This closes the rear of a 40 mm air cylinder working at up to 6 bar and brings in the closing air through a G1/8 port on top, with 7.4 mm of full thread. From the face where the tube enters, the tube reaches 9 mm in, with M44 x 1 on its last 5.5 mm and an O-ring of 1.5 mm cord in a 42.7 mm groove just behind; a removable disc, 39.9 mm across with a 41.8 mm rim, lies from 11.6 to 16.8 mm, the rim being the last 1.2 mm, carries an O-ring of the same cord in a 37.6 mm groove from 12.3 to 14.4 mm, and is held by a 42 x 1.75 bore circlip, so air can enter only between tube and disc. A spanner tightens it with 40 to 60 N m, and 1,500 a year are needed. It must come tight square with the cylinder's head, with the port on top; a ring under the tube's far end is ground to suit, but only within 0.1 mm.

A square-sided block gives the spanner its flats and the port a flat face, so I mill it from 6061-T6 flat bar, then bore it from both sides on the lathe and anodise it.

From the front come a 45.1 mouth, which squeezes the O-ring by a fifth, the M44 thread and a relief. The thread must start at the same angle to the port on every cap, timed from the shoulder that the tube lands on: at 1 mm pitch, the ring's 0.1 mm turns the cap by only 36 degrees. The program doesn't show this start, so the drawing must give it before the cap is made. From the rear come a 42 mm seat for the disc's rim and the circlip groove, 44.5 across. A short cone leads the disc's seal into the 40 mm bore. The cap is 22.5 long.

The port decides the height. With its run-out it is 10.5 deep, and straight above the axis a block 58 high has only 6.9 mm over the tube's relief. I move the port 17.5 mm aside, where 0.6 mm is left. A 4 mm hole drilled on from it breaks into the gap between tube and disc. At 49 wide, 1.9 mm stands beside the O-ring.

CAD program (CadQuery, mm):

```python
"""End cap. The tube enters at x = 0, on the x axis."""

import cadquery as cq

PORT_D, PORT_PITCH = 9.728, 0.907  # G1/8, ISO 228
PORT_SPOT_D, PORT_SPOT_DEPTH = 15, 0.3
PORT_THREAD, PORT_RUN_OUT = 7.4, 1.4  # full thread by ISO 16030, and the lead of a bottoming tap
PORT_TAP = PORT_SPOT_DEPTH + PORT_THREAD + PORT_RUN_OUT
PORT_DRILL = PORT_TAP + PORT_RUN_OUT
DUCT_D = 4  # air ways
BORE = 40
TUBE_M = 44
SOCKET, SOCKET_MOUTH, SOCKET_THREAD = 9, 3.5, 7.5  # depths from the face where the tube enters
MOUTH_D, RELIEF_D = 45.1, 44.2
END_L = 22.5
END_W = 49
END_H = 58
END_PORT = (9, -17.5)
END_DUCT, END_DUCT_DEPTH = (9.6, -15.4), 20
DISC_D, DISC_AT, DISC_T, DISC_LEAD = 42, 11.6, 5.2, 1
DISC_RIM = 1.2
DISC_SEAL_LEAD = (0.9, 0.4)  # the O-ring passes clear of the circlip's groove, and first touches on this cone
CLIP_GROOVE = 1.85
CLIP_GROOVE_D = 44.5


def turned(profile):
    """A solid of revolution about x from corners (diameter, x)."""
    return cq.Workplane("XY").polyline([(x, d / 2) for d, x in profile]).close().revolve(360, (0, 0, 0), (1, 0, 0))


def groove(d, root_d, at, width):
    """The corners (diameter, x) of a groove in a turned profile."""
    return [(d, at), (root_d, at), (root_d, at + width), (d, at + width)]


def core_d(d, pitch):
    """The tap drill for a thread."""
    return round((d - pitch) * 20) / 20


def socket_profile(depth=SOCKET):
    """The bore that takes an end of the tube, as (diameter, depth): mouth for the O-ring, thread, relief."""
    return [(MOUTH_D + 1.2, 0), (MOUTH_D, 1), (MOUTH_D, SOCKET_MOUTH), (TUBE_M, SOCKET_MOUTH), (TUBE_M, SOCKET_THREAD), (RELIEF_D, SOCKET_THREAD), (RELIEF_D, depth)]


DISC_SEAT = DISC_AT + DISC_T - DISC_RIM  # the shoulder in the end cap that the disc's rim lies on
DISC_CONE = [(BORE, DISC_SEAT - DISC_SEAL_LEAD[0]), (BORE + 2 * DISC_SEAL_LEAD[1], DISC_SEAT)]

clip = DISC_AT + DISC_T
bore = turned([(0, 0), *socket_profile(), (BORE, SOCKET), *DISC_CONE, (DISC_D, DISC_SEAT), *groove(DISC_D, CLIP_GROOVE_D, clip, CLIP_GROOVE),
               (DISC_D, END_L - DISC_LEAD), (DISC_D + 2 * DISC_LEAD, END_L), (0, END_L)])

result = (
    cq.Workplane("XY")
    .box(END_L, END_W, END_H, centered=(False, True, True))
    .cut(bore)
    .copyWorkplane(cq.Workplane("XY", origin=(0, 0, END_H / 2)))
    # G1/8 port with its spot face
    .moveTo(*END_PORT).circle(PORT_SPOT_D / 2).cutBlind(-PORT_SPOT_DEPTH)
    .moveTo(*END_PORT).circle(PORT_D / 2).cutBlind(-PORT_TAP)
    .moveTo(*END_PORT).circle(core_d(PORT_D, PORT_PITCH) / 2).cutBlind(-PORT_DRILL)
    # air way into the bore
    .moveTo(*END_DUCT).circle(DUCT_D / 2).cutBlind(-END_DUCT_DEPTH)
)
```
